Line and neutral of a car-charging socket each need a contact that grips a 6 mm round pin, carries 32 A, and ends in a crimp for 10 mm² flexible wire. Measured forward from the cap that holds it from behind, its way in the housing is 11.2 mm wide up to a shoulder at 8 mm, then 8.9 mm wide up to 36 mm; behind the cap's face the wire end has a bore of 7.8 mm, 17.5 mm long. The earth contact beside it ends at 35.6 mm and must touch its pin 3 mm sooner, and rain in the socket must not reach the crimp. Two go into every post, 4,000 a year.

The shape is round throughout, so it is turned from phosphor bronze, which both conducts and springs, then slit and silver plated.

The sleeve ends at 32.6 mm, 3 mm behind the earth's. Two crossed slits, 0.6 mm wide and 20 mm long, make four fingers. Their bore is 5.8 mm over the first 3 mm and 6.2 mm behind, so the pin springs each finger out by 0.1 mm at the tip and runs clear further in. The root stress is about 3 x 110,000 x 0.1 x 0.94 / 18.3² = 93 MPa, low enough to keep its spring. At the slits 20 mm² of metal remain, or 1.6 A/mm².

An 11 mm collar, 7.8 mm long, is trapped between shoulder and cap with 0.2 mm of float, so the sleeve can find its pin. A groove in it takes an O-ring that seals the way. The crimp barrel is 7.5 mm across, bored 4.6 mm wide and 11 mm deep.

The model, in OpenSCAD:

```openscad
// Power contact.

$fn = 96;

WALL = 2.5;
RIM_H = 12.5;
WELL_DEPTH = 35.5;
TUBE_BELOW_RIM = 8;

// diameters of the way
TUBE = 13.8;
PIN = 6;
SLEEVE = 8.2;
COLLAR = 11;
BARREL = 7.5;
WIRE = 4.6;
GROOVE = [8.9, 2];  // diameter and width

set_back = 3;  // earth makes first, the pilots last (IEC 62196-1)
slit = 20;

COLLAR_ROOM = 8;
CONTACT_FLOAT = 0.2;
TUBE_NOSE = 2;
SLIT_ROOT = 2;  // the bore runs on past the slits
RELIEF_RUN_OUT = 0.5;
SLIT_W = 0.6;
BARREL_L = 14;
CRIMP_DEPTH = 11;
// the pin springs each finger out at its land and runs clear behind it
CONTACT_LAND = 3;
CONTACT_GRIP = 0.1;
CONTACT_RELIEF = 0.1;
CONTACT_CHAMFER = 0.25;
DRILL_POINT = 118;

WELL_FLOOR = RIM_H - WELL_DEPTH;
HOUSING_BACK = WELL_FLOOR - WALL;
CONTACT_SEAT = HOUSING_BACK - COLLAR_ROOM;
TUBE_TIP = RIM_H - TUBE_BELOW_RIM;
CONTACT_TIP = TUBE_TIP - TUBE_NOSE - CONTACT_SEAT - 2 * CONTACT_FLOAT;
COLLAR_L = COLLAR_ROOM - CONTACT_FLOAT;

tip = CONTACT_TIP - set_back;
edge = CONTACT_CHAMFER;

// radii
sleeve = SLEEVE / 2;
collar = COLLAR / 2;
barrel = BARREL / 2;
pin = PIN / 2;
wire = WIRE / 2;

point = tan(90 - DRILL_POINT / 2);
land = pin - CONTACT_GRIP;
relief = pin + CONTACT_RELIEF;
floor_z = tip - slit - SLIT_ROOT;
eps = 0.01;


// A solid of revolution about z, through points [radius, z].
module turned(profile) {
    rotate_extrude() polygon(profile);
}

module make_sleeve(bore, outside, length) {
    difference() {
        cylinder(d = outside, h = length);
        translate([0, 0, -eps]) cylinder(d = bore, h = length + 2 * eps);
    }
}


difference() {
    turned([
        [0, CRIMP_DEPTH - BARREL_L + wire * point],
        [wire, CRIMP_DEPTH - BARREL_L],
        [wire, -BARREL_L],
        [barrel - edge, -BARREL_L],
        [barrel, edge - BARREL_L],
        [barrel, 0],
        [collar, 0],
        [collar, COLLAR_L],
        [sleeve, COLLAR_L],
        [sleeve, tip - edge],
        [sleeve - edge, tip],
        [pin + edge, tip],
        [land, tip - edge - CONTACT_GRIP],
        [land, tip - CONTACT_LAND],
        [relief, tip - CONTACT_LAND],
        [relief, floor_z + RELIEF_RUN_OUT],
        [land, floor_z + RELIEF_RUN_OUT],
        [land, floor_z],
        [0, floor_z - land * point]
    ]);

    translate([0, 0, (COLLAR_L - GROOVE[1]) / 2])
        make_sleeve(GROOVE[0], TUBE, GROOVE[1]);

    for (a = [0, 90])
        rotate([0, 0, a])
            translate([-COLLAR / 2, -SLIT_W / 2, tip - slit])
                cube([COLLAR, SLIT_W, slit + eps]);
}
```
